The flat top of an outdoor cabinet's sheet-steel roof is held down only near its corners, so wind can bend it. Bars under the sheet are to stiffen it.

- The top is 1.5 mm steel, flat over 1034 mm from front to rear. Upright gable plates close its left and right ends; their inner faces are 921 mm apart.
- Two bars run from left to right, with their centrelines 170 mm in front of and behind the middle of the top.
- Wind of 40 m/s gives 1.0 kPa, up or down. Each bar answers for a strip 340 mm wide.
- The ceiling lies 79 mm below the sheet.
- The space is open to damp outside air at −15 to +55 °C.
- 1000 bars a year.

A strip of 340 mm at 1.0 kPa loads each bar with 0.34 N/mm. Over 921 mm that is 36 N·m. The 1.5 mm sheet alone, taken as a plain beam, would see about 280 MPa.

I fold a hat section from 1.5 mm galvanised DX51D, as thick as the roof. It is 40 mm wide and 15 mm high. By itself it has a section modulus of about 640 mm³, so the stress falls to some 56 MPa. It uses 15 of the 79 mm above the ceiling.

Two feet, each standing out 15 mm, lie flat on the roof and can be welded from the open underside. Coating follows the welding, so the seams are painted too.

The bar is 916 mm long. That leaves 2.5 mm at each gable, and it drops in without fitting. Laser cutting and four straight bends need no tool of their own.

CAD program (FreeCAD, mm):

```python
"""Roof stiffener, drawn upside down: its feet stand on z = 0, and in the cabinet they lie against the roof above."""

import math
import FreeCAD as App
import Part
from FreeCAD import Vector

T = 1.5
WIDTH = 900
RIB_H = 15
RIB_FOOT = 15
HAT_W = 40
HAT_GAP = 4
EAVE = 12


def bent_line(points, radii):
    """A line through the points, each corner bent to its radius."""
    edges = []
    start = points[0]
    for a, b, c, r in zip(points, points[1:], points[2:], radii):
        into, out = (b - a).normalize(), (c - b).normalize()
        half = into.getAngle(out) / 2
        first, last = b - into * (r * math.tan(half)), b + out * (r * math.tan(half))
        middle = b + (out - into).normalize() * (r * (1 / math.cos(half) - 1))
        edges.append(Part.LineSegment(start, first).toShape())
        edges.append(Part.Arc(first, middle, last).toShape())
        start = last
    edges.append(Part.LineSegment(start, points[-1]).toShape())
    return edges


def folded(points, t):
    """Section of folded sheet: the points run along one face, with the metal on their left."""
    points = [Vector(0, y, z) for y, z in points]
    ways = [(b - a).normalize() for a, b in zip(points, points[1:])]
    lefts = [Vector(0, -w.z, w.y) for w in ways]
    other = [p + (a + b) * (t / (1 + a.dot(b))) for p, a, b in zip(points, lefts[:1] + lefts, lefts + lefts[-1:])]
    outside = [a.cross(b).x > 0 for a, b in zip(ways, ways[1:])]
    edges = bent_line(points, [t + t * o for o in outside])
    edges += bent_line(other, [t + t * (not o) for o in outside])
    edges.append(Part.LineSegment(points[0], other[0]).toShape())
    edges.append(Part.LineSegment(points[-1], other[-1]).toShape())
    return Part.Face(Part.Wire(Part.sortEdges(edges)[0]))


w = HAT_W
length = WIDTH + 2 * (EAVE - HAT_GAP)
t = T

web, foot = w / 2 - t, w / 2 + RIB_FOOT
section = folded([(-foot, 0), (-web, 0), (-web, RIB_H - t), (web, RIB_H - t), (web, 0), (foot, 0)], t)
rib = section.translated(Vector(-length / 2, 0, 0)).extrude(Vector(length, 0, 0))

result = rib
Part.show(result)
```
